Design the bone nearest the palm for a robotic finger: a hollow piece from knuckle to middle joint. Datum: knuckle axis; y to the back, z along the finger, x across.

- Knuckle: 3.97 mm axle at (0, 0); the housing between the flanks is 12 mm wide. A worm barrel behind it spans y = 5.3 to 14.5 and rises to z = 7.5. Bend 78°.
- Drive: a 2 mm pin at (-3.3, 11.4), tight in this part, brings 168 N.
- Middle joint at (-1.5, 35): two pressed bushes, 4 mm outside, with 5 mm flanges whose inner faces lie at x = ±7.2. The next segment, 11.5 mm wide, folds 95° to the front between the flanks.
- A tight 2 mm pin at (1.9, 37) anchors a link.
- Another link, 2.4 mm deep, runs inside from (0, 9.8) to (-7.5, 39.4).
- A gripping pad is bonded to the front.
- Neighbouring fingers: 19 mm pitch.
- 8,000 a year, indoors, visible.

This is a tapered tube that has to be open almost everywhere something moves. At 8,000 a year it is die-cast in A380 on a single core that draws toward the knuckle, so the tube narrows from 15.8 mm there to 14.7 mm at the far end.

Walls are 1.4 mm. At the drive pin that gives 168 / (2 × 2 × 1.4) = 30 MPa of bearing pressure. Inside, the flanks stand 12.9 mm apart at the knuckle, clear of the 12 mm housing.

The front wall exists only from about z = 6.6 to 23.5. Above that the inner link comes out through the front, and the next segment folds into the opening. The back wall starts at z = 12.7, above the worm barrel, while the flanks run down round the axle.

Spot faces at x = ±7.2 seat the bush flanges square and leave about 1.2 mm of wall for the bushes. These faces are milled and the bushes' seats reamed to 4 mm; the other holes are reamed in a jig, the pins' to 1.98 mm for a tight fit.

The part in CadQuery (millimetres):

```python
"""First segment."""

import math
import cadquery as cq

TIGHT = 0.02
PIN = 2  # hardened dowels, m6
AXLE = 4
LEAD_IN = 0.3  # the chamfer at the mouth of a reamed hole
JOINT_BUSH_D = 4
JOINT_HEAD = 5
JOINT_FACE = 7.2
MIDDLE_JOINT = (-1.5, 35)
ANCHOR_2 = (3.4, 2)
CHEEK_PIN = (-3.3, 11.4)
FIRST_TUBE, FIRST_WALL = ((-6, 7.9, -6.8, 9.6, 2.2, 3.6), (42, 7.35, -6.25, 8.2, 2.2, 5)), 1.4
FIRST_LOW = [(-4.7, 6.6, 0.5), (-4.4, -4.5, 4.3), (3.7, -4.5, 4.3), (6.1, 12.7, 1)]
FIRST_HIGH = [(-4.8, 23.5, 0.5), (-4.4, 37.6, 2.8), (2.8, 41.8, 2.6), (9, 35.5)]
FAR = 60  # past the edge of any small piece


def plus(*points):
    return tuple(map(sum, zip(*points)))


def outline(workplane, corners):
    """A closed wire from corners (u, v) or (u, v, radius)."""
    neighbours = zip([corners[-1], *corners], corners, [*corners[1:], corners[0]])
    for i, (before, here, after) in enumerate(neighbours):
        p = cq.Vector(*here[:2])
        a = (cq.Vector(*before[:2]) - p).normalized()
        b = (cq.Vector(*after[:2]) - p).normalized()
        r = here[2] if len(here) > 2 else 0
        half = a.getAngle(b) / 2
        start = p + a * (r / math.tan(half))
        workplane = workplane.lineTo(start.x, start.y) if i else workplane.moveTo(start.x, start.y)
        if r:
            middle = p + (a + b).normalized() * (r / math.sin(half) - r)
            end = p + b * (r / math.tan(half))
            workplane = workplane.threePointArc((middle.x, middle.y), (end.x, end.y))
    return workplane.close()


def tube(ends, wall=0, corner=None):
    """A tapered solid along z with rounded corners; with a wall, the room inside it, which runs a little past both ends."""
    past = 0.01 * bool(wall)
    wires = []
    for (z, w, front, back, a, b), shift in zip(ends, (-past, past)):
        x, a, b = w - wall, corner or a, b - wall
        corners = [(-x, front + wall, a), (x, front + wall, a), (x, back - wall, b), (-x, back - wall, b)]
        wires.append(outline(cq.Workplane("XY", origin=(0, 0, z + shift)), corners).val())
    return cq.Workplane(obj=cq.Solid.makeLoft(wires, True))


def under(edge):
    """All that lies under an edge, given as corners (y, z) from the front to the back."""
    corners = [(FAR, -FAR), (FAR, edge[-1][1]), *edge[::-1], (-FAR, edge[0][1]), (-FAR, -FAR)]
    return outline(cq.Workplane("YZ"), corners).extrude(FAR, both=True)


def over(edge):
    corners = [(-FAR, 2 * FAR), (-FAR, edge[0][1]), *edge, (FAR, edge[-1][1]), (FAR, 2 * FAR)]
    return outline(cq.Workplane("YZ"), corners).extrude(FAR, both=True)


def cheek(z):
    """The x of the tube's flat side at a height."""
    (z0, w0, *_), (z1, w1, *_) = FIRST_TUBE
    return w0 + (w1 - w0) * (z - z0) / (z1 - z0)


first = (
    tube(FIRST_TUBE)
    .cut(tube(FIRST_TUBE, FIRST_WALL, corner=0.5))
    .cut(under(FIRST_LOW))
    .cut(over(FIRST_HIGH))
)

# the middle joint: a flat spot and a bush seat with a lead-in on each side
for side in (1, -1):
    face = cq.Workplane(cq.Plane(origin=(side * JOINT_FACE, *MIDDLE_JOINT), xDir=(0, 1, 0), normal=(side, 0, 0)))
    first = first.copyWorkplane(face).circle((JOINT_HEAD + 1) / 2).cutBlind(1)
    first = first.copyWorkplane(face).cskHole(JOINT_BUSH_D, JOINT_BUSH_D + LEAD_IN, 90, depth=JOINT_FACE)

# reamed holes through both cheeks, chamfered where the reamer enters
air = 0.6
for (y, z), d in [((0, 0), AXLE), (CHEEK_PIN, PIN - TIGHT), (plus(MIDDLE_JOINT, ANCHOR_2), PIN - TIGHT)]:
    sink = round(d + 2 * (air + LEAD_IN), 1)
    mouth = cq.Workplane("YZ", origin=(cheek(z) + air, y, z))
    first = first.copyWorkplane(mouth).cskHole(d, sink, 90)

result = first
```
